On top of a crane's steel column, 80 mm in diameter with a 4 mm wall, stands the fixed axle about which the head slews. Heights count from the column's end: a guard plate is seated at 12 mm with four M6 screws on a 90 mm circle, a 60 mm seal lip runs between 23 and 31 mm, a taper roller bearing of 50 mm bore and 20 mm width sits at 34 mm, and another of 40 mm bore and 19 mm width at 114 mm. An M35 x 1.5 nut, 11 mm high, sets their preload from above. The crane brings 1,220 N·m of bending and 1,400 N downward. It stands outdoors, but the bearings are greased and sealed. 150 a year.

Bending is greatest at the lower bearing, where 1,220 N·m on a 50 mm journal makes 100 MPa. S355 bears that and welds readily to the column, so a harder alloy would only complicate the joint. But a sharp corner at the foot of this journal, just where the stress is greatest, would more than treble it, past the 295 MPa at which S355 yields in so thick a bar. So the corner has a radius of 0.8 mm, which clears the bearing's chamfer of at least 1 mm and keeps the peak near 240 MPa.

The lower end is a 71.5 mm pilot, 30 mm long, which centres the spindle in the column's 72 mm bore. Above it, a 104 mm collar, 12 mm thick, rests on the column's end, leaves room for a fillet weld round the outside and takes the guard's M6 threads. These are both drilled and tapped after welding, because they come out only 2 mm from the column and the weld would run into open holes. They nick the weld's toe over less than a tenth of its length.

Then come a 60 mm seal land, the 50 mm journal, a 46 mm waist, the 40 mm journal and the thread. Both journals are 0.024 mm under size, so the inner rings slide and the nut can set the preload. Journals and thread are turned in one chucking, which keeps the bearings in line. A groove under the nut lets the thread run out.

The part in CadQuery (millimetres):

```python
"""Spindle. Its origin is the top of the collar."""

import cadquery as cq

COLUMN_TOP = 1128
GUARD_Z = 1140
SPINDLE_COLLAR, SPINDLE_PILOT, SPINDLE_PILOT_L, SPINDLE_WAIST, SPINDLE_THREAD, SPINDLE_TOP = 104, 71.5, 30, 46, 35, 1276
LOWER_BEARING, LOWER_Z, UPPER_BEARING, UPPER_Z, SLEW_SEAL = (50, 80, 20), 1162, (40, 68, 19), 1242, (60, 80, 8)  # 32010, 32008; the seal's lip faces outward and lets surplus grease out
GUARD_FLOOR_PCD = 90
LEAD_IN = 0.8
CONE_PLAY = 0.024
JOURNAL_FOOT_R = 0.8  # eases the stress at the lower journal's foot, and clears the bearing's chamfer of at least 1


def turned_section(points):
    """Half section of a round piece from (radius, z) or (radius, z, chamfer)."""
    corners = []
    for before, here, after in zip(points[-1:] + points[:-1], points, points[1:] + points[:1]):
        spot = cq.Vector(*here[:2])
        corners += [spot + (cq.Vector(*end[:2]) - spot).normalized() * here[2] for end in (before, after)] if len(here) > 2 else [spot]
    return cq.Workplane("XZ").polyline([(c.x, c.y) for c in corners]).close()


SPINDLE_RELIEF = UPPER_Z + UPPER_BEARING[2] - 2 - GUARD_Z

under, lower, upper, top = COLUMN_TOP - GUARD_Z, LOWER_Z - GUARD_Z, UPPER_Z - GUARD_Z, SPINDLE_TOP - GUARD_Z
land, journal, neck, thread = SLEW_SEAL[0] / 2, (LOWER_BEARING[0] - CONE_PLAY) / 2, (UPPER_BEARING[0] - CONE_PLAY) / 2, SPINDLE_THREAD / 2
spindle = turned_section([(0, under - SPINDLE_PILOT_L), (SPINDLE_PILOT / 2, under - SPINDLE_PILOT_L, 2), (SPINDLE_PILOT / 2, under), (SPINDLE_COLLAR / 2, under, LEAD_IN), (SPINDLE_COLLAR / 2, 0, LEAD_IN),
                          (land, 0), (land, lower, 1.5), (journal, lower), (journal, lower + LOWER_BEARING[2] + 2), (SPINDLE_WAIST / 2, lower + LOWER_BEARING[2] + 8),
                          (SPINDLE_WAIST / 2, upper - 14), (neck, upper - 5), (neck, SPINDLE_RELIEF, LEAD_IN), (thread - 1.2, SPINDLE_RELIEF), (thread - 1.2, SPINDLE_RELIEF + 3),
                          (thread, SPINDLE_RELIEF + 3), (thread, top, 1.2), (0, top)]).revolve(360, (0, 0, 0), (0, 1, 0))
spindle = (
    spindle.edges("%CIRCLE")
    .filter(lambda e: abs(e.radius() - journal) < 0.01 and abs(e.Center().z - lower) < 0.01)
    .fillet(JOURNAL_FOOT_R)
)
holes = cq.Workplane("XY").polarArray(GUARD_FLOOR_PCD / 2, 45, 360, 4).circle(6 / 2).extrude(under)

result = spindle.cut(holes)
```
